A bench tube heater needs its upper housing, V-0 rated, 3,000 a year. From the bench below its centre (y rearward): it closes on a lipped tray, 115 by 160, at z 19, with 2.9 mm screws at x ±41.5, on posts at z 40 (y −55.5) and z 58 (y 55.5). A 100 °C block, 71 by 47, centred at y 21, tops out at z 80. Below it a 72.1 by 48.1 spigot needs centring, and a soft seal must be pressed down to z 46.2. An 86 by 63 lid rests at z 72.5 and swings 108° on 3.6 mm pins at y 65.5, z 70, with 2.2 mm snap tips; its ears span 59. A 25° front panel takes a film 0.175 mm thick with its tape, a 70 by 18 display, five keys and a board on four screws. The rear takes a switch (19.4 by 13) and a 12 mm socket. Warm air leaves; spilt water stays out.

With a 100 °C block 0.4 mm away, ABS would soften; flame-retardant polycarbonate holds. It is injection moulded with 2.5 mm outer walls, thinned to 2 mm behind switch and socket.

Deck, collar and skirt are one piece, so no joint lies beside the block. The pocket widens downwards by half a degree a side for draft, and its foot still centres the spigot within about 0.14 mm a side while pressing the seal.

The hinge trough is closed towards the inside, and a 4 mm kerb turns water out at its ends. Cradles take the lid's pins; small catches beyond them hold the tips.

Ten slanted vents, 17 x 3.8 mm, pierce each side along a slide. A third slide forms the rear openings and catches.

The board's bosses are buttressed so that they draw straight down. Their pilots stand square to the sloped panel, across the pull, so they are drilled afterwards. Two notched ribs pinch the supply wires.

The part in CadQuery (millimetres):

```python
"""Shell."""

import math
import cadquery as cq

WALL, DRAFT = 2.5, 1
SEAM = 19
DECK = 72.5
TOP = 80
SECTIONS = [(SEAM, 57.5, -80, 80, 31, 19), (46, 54.5, -75, 77.5, 31, 19), (74, 47, -64, 71.5, 31, 22)]  # z, half width, front, rear, front and rear corner radius
CREST, SLOPE, CREST_R, EDGE_R = -16.5, 25, 10, 5  # the panel falls forward from the crest
LIP, LIP_H, PLAY = 1.2, 1.5, 0.2  # half lap at the seam
VENTS, VENT_PITCH, VENT_L, VENT_W, VENT_LEAN, VENT_Y, VENT_Z = 10, 6.9, 17, 3.8, 20, 21.8, 29.5
RIB_T = 1.4
CLIPS, CLIP_X, CLIP_Z, CLIP_SLOT, CLIP_H = (10, 60), 49.5, 42, 3.6, 6  # notched ribs that pinch the supply wires
REAR_Y, REAR_Z, REAR_W, REAR_SILL, REAR_WALL = 76, 34, 48, 24, 2  # flat for switch and socket
SWITCH_X, SOCKET_X = -10, 13
SOCKET_NECK = 12
SOCKET_FLATS = 11
ROCKER_CUT_L = 19.2
ROCKER_CUT_W = 13
ROCKER_EASE = 0.2  # the switch's snap wedges need a longer cut-out in a panel over 1.5 thick
FEET = [(x, y) for y in (-55.5, 55.5) for x in (-41.5, 41.5)]
CASE_SCREWS = [(x, y, 40 if y < 0 else 58) for x, y in FEET]  # where the base's posts meet the shell's bosses
BOSS_D = 6
BOSS_PILOT = 2.5
BOSS_DEEP = 11.5
BLOCK_Y = 21
BLOCK_L = 71
BLOCK_W = 47
BLOCK_H = 32
BLOCK_R = 0.6
AIR, COLLAR_WALL, COLLAR_R = 0.4, 1.9, 3
POCKET_L, POCKET_W = BLOCK_L + 2 * AIR, BLOCK_W + 2 * AIR
COLLAR_L, COLLAR_W = POCKET_L + 2 * COLLAR_WALL, POCKET_W + 2 * COLLAR_WALL
PLATE_T = 10
SPIGOT_H = 4.5
RIM_T = PLATE_T - SPIGOT_H
PLATE_TOP = TOP - BLOCK_H
PLATE_Z = PLATE_TOP - PLATE_T
GASKET_T, GASKET_SQUEEZE = 4, 0.32  # the collar's skirt presses it with about 30 N
GASKET_Z = PLATE_Z + RIM_T
SKIRT_Z = GASKET_Z + GASKET_T * (1 - GASKET_SQUEEZE)
HINGE_Y = 65.5
HINGE_Z = 70
RIM = DECK - HINGE_Z
LEAF_W = 59
EAR_R = 4
PIN_D, PIN_L, PIN_PLAY, EAR_GAP = 3.6, 2.5, 0.3, 0.7
TIP_D = 2.2
CATCH = 0.8
CRADLE_X = LEAF_W / 2 + PIN_L + PLAY
TROUGH_FRONT = 5.5
TROUGH_DEEP = 9
TROUGH_RAMP = 5.5
TROUGH_Z = HINGE_Z - TROUGH_DEEP
KERB_Y, KERB_L, KERB_H = 72, 51, 4  # what runs into the trough leaves at its ends, beside switch and socket
PANEL = cq.Location((0, CREST, DECK), (SLOPE, 0, 0)) * cq.Location((0, -41, 0))
FILM_T, TAPE_T = 0.125, 0.05  # one unbroken film, on black double-sided tape that shuts the backlight in
RECESS = FILM_T + TAPE_T
OVERLAY = [(-49.5, -14, 22), (49.5, -14, 22), (41.3, 38, 2), (-41.3, 38, 2)]  # corners and their radii
KEYS = [(-30, 12), (-15, 12), (0, 12), (15, 12), (31, 13)]  # x, diameter
KEY_GAP = 0.05
KEY_H = 7
WINDOW_Y = 19
LCD_L = 70
LCD_W = 18
BOARD_SCREWS = [(-22.5, -8), (22.5, -8), (-30, 33.5), (30, 33.5)]
BOARD_BOSS = 4.5
BOARD_PILOT = 1.8
BOARD_PILOT_DEEP = 5.5
BOARD_DROP = RECESS + KEY_GAP + KEY_H
BOARD_TOP = PANEL * cq.Location((0, 0, -BOARD_DROP))


def rounded(corners):
    """A polygon from corners (x, y, radius)."""
    outline = cq.Face.makeFromWires(cq.Wire.makePolygon([cq.Vector(x, y, 0) for x, y, _ in corners], close=True))
    for x, y, r in corners:
        corner = min(outline.Vertices(), key=lambda v: (v.Center() - cq.Vector(x, y, 0)).Length)
        outline = outline.fillet2D(r, [corner])
    return outline


def rounded_rect(length, width, r):
    """A centred rectangle with round corners."""
    return cq.Sketch().rect(length, width).vertices().fillet(r).reset()


def flared(origin, length, width, height, draft):
    """A block with sharp corners that widens upward by its draft."""
    grow = 2 * height * math.tan(math.radians(draft))
    return (
        cq.Workplane("XY", origin=origin)
        .rect(length, width)
        .workplane(offset=height)
        .rect(length + grow, width + grow)
        .loft(ruled=True)
    )


def plan(section, inset=0):
    """The housing seen from above, at one of its sections."""
    z, half, front, rear, r_front, r_rear = section
    x, y0, y1 = half - inset, front + inset, rear - inset
    outline = rounded([(-x, y0, r_front - inset), (x, y0, r_front - inset), (x, y1, r_rear - inset), (-x, y1, r_rear - inset)])
    return outline.moved(cq.Location((0, 0, z)))


def hull(inset):
    """Bowed walls under the deck and the sloped panel, with a round edge between them."""
    slope = math.radians(SLOPE)
    crest_y, crest_z = CREST + inset * math.tan(slope / 2), DECK - inset
    foot_y, foot_z = crest_y - 80 * math.cos(slope), crest_z - 80 * math.sin(slope)
    roof = (
        cq.Workplane("YZ")
        .polyline([(90, 0), (90, crest_z), (crest_y, crest_z), (foot_y, foot_z), (foot_y, 0)])
        .close()
        .extrude(70, both=True)
        .edges(cq.selectors.NearestToPointSelector((0, crest_y, crest_z)))
        .fillet(CREST_R - inset)
    )
    walls = cq.Solid.makeLoft([plan(section, inset).outerWire() for section in SECTIONS])
    body = cq.Workplane(obj=walls).intersect(roof)
    wall_edges = body.faces("%BSPLINE").edges().vals()
    return (
        body.faces()
        .filter(lambda f: f.normalAt().z > 0.8)
        .edges()
        .filter(lambda e: any(e.isSame(w) for w in wall_edges))
        .fillet(EDGE_R - inset)
    )


def hollows(wall, rear_wall):
    """The hinge trough and the rear flat, each grown by its wall."""
    front, lean = HINGE_Y - TROUGH_FRONT, TROUGH_DEEP * math.tan(math.radians(DRAFT / 2))
    outline = (
        cq.Workplane("YZ")
        .polyline([(front - TROUGH_RAMP, TOP), (front - TROUGH_RAMP, DECK), (front - lean, HINGE_Z), (front, TROUGH_Z), (90, TROUGH_Z), (90, TOP)])
        .close()
    )
    if wall:
        outline = outline.offset2D(wall, "intersection")
    ends = flared((0, 0, TROUGH_Z - wall), LEAF_W + 2 * (EAR_GAP + wall), 200, 20, DRAFT / 2)
    trough = outline.extrude(LEAF_W, both=True).intersect(ends)
    flat_y = REAR_Y - rear_wall + (REAR_Z - REAR_SILL + wall) * math.tan(math.radians(DRAFT))
    flat = flared((0, flat_y + 5, REAR_SILL - wall), REAR_W + 2 * wall, 10, 40, DRAFT)
    return trough.union(flat)


def shell_outside():
    """The shell's outer form, solid."""
    kerb = (
        cq.Workplane("XY", origin=(0, KERB_Y + 5, TROUGH_Z))
        .rect(KERB_L, 10)
        .extrude(KERB_H, taper=DRAFT)
    )
    cuts = hollows(0, 0).cut(kerb)
    collar = (
        cq.Workplane("XY", origin=(0, BLOCK_Y, TOP))
        .placeSketch(rounded_rect(COLLAR_L, COLLAR_W, COLLAR_R))
        .extrude(DECK - TOP, taper=-DRAFT)
    )
    form = hull(0).union(collar)
    collar_foot = form.faces("|Z").faces(">Z[-2]").val().innerWires()[0]
    form = form.newObject(collar_foot.Edges()).fillet(1)
    form = form.faces(">Z").edges().fillet(1)
    cradles = (  # cradles for the lid's pins
        cq.Workplane("YZ")
        .center(HINGE_Y, HINGE_Z + PIN_D / 2)
        .slot2D(2 * PIN_D + PIN_PLAY, PIN_D + PIN_PLAY, 90)
        .extrude(CRADLE_X, both=True)
    )
    overlay = cq.Face.makeFromWires(rounded(OVERLAY).outerWire().offset2D(PLAY)[0])
    recess = cq.Solid.extrudeLinear(  # recess for the overlay
        overlay.moved(PANEL * cq.Location((0, 0, -RECESS))), cq.Vector(0, 0, 2)
    )
    return form.cut(cuts).cut(cradles).cut(recess)


def shell_room():
    """All that is hollow in the shell, from the seam up through the collar."""
    notch = (
        cq.Workplane("XZ")
        .center(CLIP_X, CLIP_Z - CLIP_H / 2)
        .slot2D(CLIP_H + CLIP_SLOT, CLIP_SLOT, 90)
        .extrude(-REAR_Y)
    )
    room = hull(WALL).cut(hollows(WALL, REAR_WALL))
    for y in CLIPS:
        foot = (CLIP_X - CLIP_SLOT + 5, y, CLIP_Z - CLIP_H + CLIP_SLOT / 2)
        room = room.cut(flared(foot, 10, RIB_T - 0.3, TOP - CLIP_Z, DRAFT / 2).cut(notch))
    pads = flared(  # pads that close the cradles and catches off from the inside
        (0, HINGE_Y - EAR_R + 7.5, HINGE_Z - EAR_R), 2 * (CRADLE_X + CATCH + REAR_WALL), 15, EAR_R + RIM, DRAFT
    )
    rebate = cq.Solid.extrudeLinear(plan(SECTIONS[0], LIP), cq.Vector(0, 0, LIP_H))  # rebate for the base's lip
    skirt = (  # the collar runs on down to the gasket
        cq.Workplane("XY", origin=(0, BLOCK_Y, SKIRT_Z))
        .placeSketch(rounded_rect(COLLAR_L, COLLAR_W, COLLAR_R))
        .extrude(DECK - SKIRT_Z, taper=-DRAFT / 2)
    )
    pocket = (
        cq.Workplane("XY", origin=(0, BLOCK_Y, TOP))
        .placeSketch(rounded_rect(POCKET_L, POCKET_W, BLOCK_R + AIR))
        .extrude(SKIRT_Z - TOP - 1, taper=-DRAFT / 2)
    )
    room = room.cut(pads).union(rebate).cut(skirt).union(pocket)
    for screw in CASE_SCREWS:  # bosses
        foot = cq.Vector(*screw)
        room = room.cut(cq.Solid.makeCone(BOSS_D / 2, BOSS_D / 2 + 0.2, BOSS_DEEP + 5, foot))
        room = room.union(cq.Solid.makeCone(BOSS_PILOT / 2, BOSS_PILOT / 2 - 0.1, BOSS_DEEP, foot))
    grow, buttress = 0.3, 3
    boss = (  # bosses for the board, buttressed so that they draw straight down
        cq.Workplane("XY")
        .placeSketch(
            rounded_rect(BOARD_BOSS, BOARD_BOSS, 2),
            rounded_rect(BOARD_BOSS + grow, BOARD_BOSS + buttress, 2).moved(cq.Location((0, buttress / 2, BOARD_DROP - 1))),
        )
        .loft()
        .val()
    )
    for x, y in BOARD_SCREWS:
        room = room.cut(cq.Workplane(obj=boss.moved(BOARD_TOP * cq.Location((x, y, 0)))))
    return room


def panel_holes():
    """Openings for the display and the five switches."""
    openings = (
        cq.Sketch()
        .push([(0, WINDOW_Y + 0.7)])
        .rect(LCD_L + 1, LCD_W + 2)
        .reset()
        .vertices()
        .fillet(0.5)
        .reset()
    )
    for x, d in KEYS:
        openings = openings.push([(x, 0)]).circle(d / 2 + PLAY).reset()
    place = PANEL * cq.Location((0, 0, -RECESS))
    down = cq.Vector(0, 0, -(WALL + 0.5))
    return cq.Workplane(obj=cq.Compound.makeCompound([cq.Solid.extrudeLinear(face.moved(place), down) for face in openings]))


def vents(side):
    """Ten slanted slots through one side wall."""
    return (
        cq.Workplane("YZ", origin=(side * 50, 0, 0))
        .center(VENT_Y, VENT_Z)
        .rarray(VENT_PITCH, 1, VENTS, 1)
        .slot2D(VENT_L, VENT_W, 90 + VENT_LEAN)
        .extrude(side * 12)
    )


def rear_holes():
    """Cut-outs for the rocker switch and the DC socket, and the catches for the pins' tips, which drain to the rear."""
    cutouts = (
        cq.Sketch()
        .push([(SOCKET_X, 0)])
        .circle(SOCKET_NECK / 2 + 0.1)
        .rect(20, SOCKET_FLATS + 0.2, mode="i")
        .reset()
        .push([(SWITCH_X, 0)])
        .rect(ROCKER_CUT_L + ROCKER_EASE, ROCKER_CUT_W)
        .reset()
    )
    holes = cq.Workplane("XZ", origin=(0, REAR_Y - 5, REAR_Z)).placeSketch(cutouts).extrude(-14)
    catches = (
        cq.Workplane("YZ", origin=(CRADLE_X, 0, 0))
        .center(HINGE_Y + 10, HINGE_Z)
        .slot2D(20 + TIP_D + PIN_PLAY, TIP_D + PIN_PLAY)
        .extrude(CATCH + 2 * PLAY)
        .mirror("YZ", union=True)
    )
    return holes.union(catches)


shell = shell_outside()
for cut in (shell_room(), panel_holes(), vents(-1), vents(1), rear_holes()):
    shell = shell.cut(cut)
pilots = (  # pilots square to the panel are drilled after moulding
    cq.Workplane(cq.Plane(BOARD_TOP))
    .pushPoints(BOARD_SCREWS)
    .circle(BOARD_PILOT / 2)
    .extrude(BOARD_PILOT_DEEP)
)

result = shell.cut(pilots)
```
